Rinse water or filtered wash liquid, about 15 l/min, has to be spread along a tank 2,400 mm long through one pipe that enters at the left end wall. Its axis lies 20 mm from the tank's long side and 68 mm above the liquid, and 21 mm from its axis on the other side baskets pass; outside the wall it needs about 110 mm of length to meet a 20 mm supply pipe. Two open saddles carry it at 900 and 1,900 mm from the wall, the tank runs at up to 95 °C while the liquid fed may be cold, the far end will be closed by a welded disc, and 60 are needed a year.

The supply pipe and the narrow gap beside the baskets both point to 20 mm tube; with a 1.5 mm wall in stainless 304 it welds directly to the supply. It is sawn to 2,300 mm, which leaves 108 mm outside the wall and ends about 210 mm short of the far wall. That leaves room for growth: 2.2 m of tank warmed by 75 °C moves 2.8 mm against a cold pipe, which slides in its saddles.

Ten 4 mm holes at 200 mm pitch point straight down, through the lower wall only. Together they open 126 mm², just over half of the bore's 227 mm², so pressure stays fairly even along the pipe and the far jets still run. At 15 l/min each jet leaves at 2 m/s.

The holes are drilled in a jig, in one line. They miss both saddles.

The part in FreeCAD (millimetres):

```python
"""Sparger, along X from its supply end; the inner face of the tank's left end wall is at x = 110, so the saddles are at x = 1010 and 2010."""

import FreeCAD as App
import Part
from FreeCAD import Vector

FEED_PIPE = (20, 1.5)
SPARGER_LENGTH = 2300
JET, JET_X = 4, range(300, SPARGER_LENGTH, 200)
DOWN = Vector(0, 0, -1)
ALONG = Vector(1, 0, 0)

d, wall = FEED_PIPE
outside = Part.makeCylinder(d / 2, SPARGER_LENGTH, Vector(0, 0, 0), ALONG)
bore = Part.makeCylinder(d / 2 - wall, SPARGER_LENGTH, Vector(0, 0, 0), ALONG)
pipe = outside.cut(bore)

holes = [Part.makeCylinder(JET / 2, d, Vector(x, 0, 0), DOWN) for x in JET_X]

result = pipe.cut(holes)
Part.show(result)
```
